This plate closes the front of a desktop router's base, stands it on the desk and holds the front ends of its guides. Positions are (across, up) in mm from the floor at the machine's middle.

- Two side rails, 20 wide x 40 high, butt against its inner face at (±170, 23). Each has M5 threads at heights 13 and 33.
- Two 10 mm guide rods at (±95, 23), tapped M5, end 3 mm beyond the rails' ends. Their spacing must be fixed here.
- An 8 mm lead screw at (0, 23) ends 10.5 mm beyond the rails' ends, in an 8 x 16 x 5 bearing that carries no thrust.
- The table's underside passes over at height 45.
- At its front stop the table's two bearing blocks hit the inner face at the rods, with 118 N in all.
- Indoors, dusty; 10,000 a year.

The plate needs accurate bores and a flat face but carries little, so it is routed from 12 mm phenolic laminate. All sockets and seats open on the inner face, so their positions come from one side.

- **Outline:** 360 mm wide and 43 mm high, which leaves 2 mm under the table. Two feet, 48 mm wide, lift the middle 3 mm so the base stands on its corners.
- **Rods:** sockets 10.05 mm wide and 3 mm deep fix the spacing. An M5 screw through the remaining 9 mm pulls each rod home.
- **Bearing:** a 15.94 mm seat, 5 mm deep, grips the 16 mm ring. A 13 mm window behind it lets the screw's end through.
- **Strength:** at the stop each block pushes 59 N, 75 mm from its rail, or 4,425 N mm. At the bearing seat about 24 x 12 mm is left, so the stress is 4,425 / 576 = 8 MPa, low for this laminate.

The part in CadQuery (millimetres):

```python
"""Front plate, lying on its outer face: X runs across from the middle, Y up from the floor (Z in the names), and the inner face is at Z = 12."""

import cadquery as cq

WIDTH = 360
PLATE = 12
GRID = 20  # 20-series T-slot profile, slot 6
FOOT_HEIGHT, FOOT_WIDTH = 3, 48
Y_AXIS_Z = FOOT_HEIGHT + GRID
BASE_TOP = Y_AXIS_Z + GRID
RAIL_X = WIDTH / 2 - GRID / 2
RAIL_SLOTS_Z = (Y_AXIS_Z - GRID / 2, Y_AXIS_Z + GRID / 2)
Y_ROD_X = 95
M5_CLEAR = 5.5
LEAD_IN = 0.5
ROD = 10
ROD_SOCKET, ROD_SINK = ROD + 0.05, 3  # each guide rod stands in a socket
END_BEARING, BEARING_WINDOW = (8, 16, 5), 13  # 688
PRESS = 0.06


def end_plate_outline():
    """Corners (across, up) of the plate, which stands on a foot at each end."""
    edge, foot = WIDTH / 2, WIDTH / 2 - FOOT_WIDTH
    right = [(foot - 2 * FOOT_HEIGHT, FOOT_HEIGHT), (foot, 0), (edge, 0), (edge, BASE_TOP)]
    return right + [(-x, z) for x, z in right[::-1]]


def end_plate_rods():
    return [(s * Y_ROD_X, Y_AXIS_Z) for s in (-1, 1)]


def end_plate_holes():
    return [(s * RAIL_X, z) for s in (-1, 1) for z in RAIL_SLOTS_Z]


outline = end_plate_outline()
holes = end_plate_holes()
rods = end_plate_rods()
axis = (0, Y_AXIS_Z)

plate = (
    cq.Workplane("XY")
    .polyline(outline)
    .close()
    .extrude(PLATE)
    .edges("|Z and (not (<X or >X))")
    .fillet(8)
    .edges("|Z and (<X or >X)")
    .fillet(1)
)

plate = (
    plate.faces(">Z")
    .workplane(origin=(0, 0, 0))
    .pushPoints(holes)
    .hole(M5_CLEAR)
    .pushPoints(rods)
    .cboreHole(M5_CLEAR, ROD_SOCKET, ROD_SINK)
    .pushPoints([axis])
    .cboreHole(BEARING_WINDOW, END_BEARING[1] - PRESS, END_BEARING[2])
)

# lead-ins on the rod sockets and the bearing seat
plate = plate.edges(
    cq.selectors.BoxSelector(
        (-Y_ROD_X - 1, Y_AXIS_Z - 1, PLATE - LEAD_IN),
        (Y_ROD_X + 1, Y_AXIS_Z + 1, PLATE + LEAD_IN),
    )
).chamfer(LEAD_IN)

result = plate
```
